Closes the spring end of a door closer's cylinder and takes the thrust of the screw that sets the spring. Distances are from the cylinder's end face.
- Cylinder: 40 mm outside; seal bore 35.4 mm to 2.1 mm deep; M35×1.5 thread to 10.8 mm.
- Screw: its 9.9 mm stem passes out through the middle and turns by hand key. Its 17 mm collar bears from inside, 9 mm deep, with up to 2.3 kN.
- A 16 mm clip on the stem sits 2.4 mm outside the end face.
- A cover's end wall is 8 mm outside the end face.
- Oil at low pressure must not leak past the thread or the stem; O-rings 33 × 1.5 and 10 × 1.5 mm.
- 50,000 a year.

The thrust is modest enough for aluminium, so I turn the plug from 6061-T6 bar.

It reaches 9 mm inward, where the collar bears on a ring from 13 to 17 mm across: 2,300 N / 94 mm² = 24 MPa. A 2 mm flange, 39.5 mm across, stays within the cylinder's outside and leaves 0.4 mm under the clip. Below it a 33 mm neck carries the large O-ring, followed by almost four turns of M35 thread.

The stem hole is 10 mm. Its O-ring groove, 12.4 mm across, is open at the inner end, so it can be bored straight in. The collar then closes it, and a small cone leads the ring in.

A raised hexagon would crowd the clip and the stem. Two 4 mm holes for a pin spanner, 22 mm apart, lie just outside the clip.

The model, in FreeCAD:

```python
"""Adjuster plug."""

import FreeCAD as App
import Part
from FreeCAD import Vector
from math import radians, tan

THREAD_LEAD = 1
LEAD_IN, LEAD_ANGLE = 0.3, 60  # the cone that leads a seal into its bore
FLARE = tan(radians(LEAD_ANGLE / 2))
TAIL = 1
PLUG_M = (34, 35)
GLAND_H = 1.2
GLAND_L = 2.1
FLANGE_D, FLANGE_T, FLANGE_EDGE, PLUG_L, PLUG_NECK_D = 39.5, 2, 1, 9, (32, 33)
WRENCH_D, WRENCH_L, WRENCH_SPAN = 4, 4, 22  # holes for a pin spanner
STEM_D = 10


def turned(profile):
    """Revolve a closed (radius, z) profile about the Z axis."""
    points = [Vector(r, 0, z) for r, z in profile]
    face = Part.Face(Part.makePolygon(points + points[:1]))
    return face.revolve(Vector(0, 0, 0), Vector(0, 0, 1), 360)


def plug_body(end):
    flange_r = FLANGE_D / 2
    neck_r = PLUG_NECK_D[end] / 2
    thread_r = PLUG_M[end] / 2
    body = turned([
        (0, -PLUG_L),
        (thread_r - THREAD_LEAD, -PLUG_L),
        (thread_r, -PLUG_L + THREAD_LEAD),
        (thread_r, -GLAND_L),
        (neck_r, -GLAND_L),
        (neck_r, 0),
        (flange_r, 0),
        (flange_r, FLANGE_T - FLANGE_EDGE),
        (flange_r - FLANGE_EDGE, FLANGE_T),
        (0, FLANGE_T),
    ])
    for x in (WRENCH_SPAN / 2, -WRENCH_SPAN / 2):
        body = body.cut(
            Part.makeCylinder(WRENCH_D / 2, WRENCH_L, Vector(x, 0, FLANGE_T - WRENCH_L))
        )
    return body


gland_r = STEM_D / 2 + GLAND_H
gland = turned([
    (0, -PLUG_L),
    (gland_r + LEAD_IN, -PLUG_L),
    (gland_r, -PLUG_L + LEAD_IN / FLARE),
    (gland_r, -PLUG_L + GLAND_L),
    (0, -PLUG_L + GLAND_L),
])
bore = Part.makeCylinder(STEM_D / 2, PLUG_L + FLANGE_T, Vector(0, 0, -PLUG_L))

result = plug_body(TAIL).cut(bore).cut(gland)
Part.show(result)
```
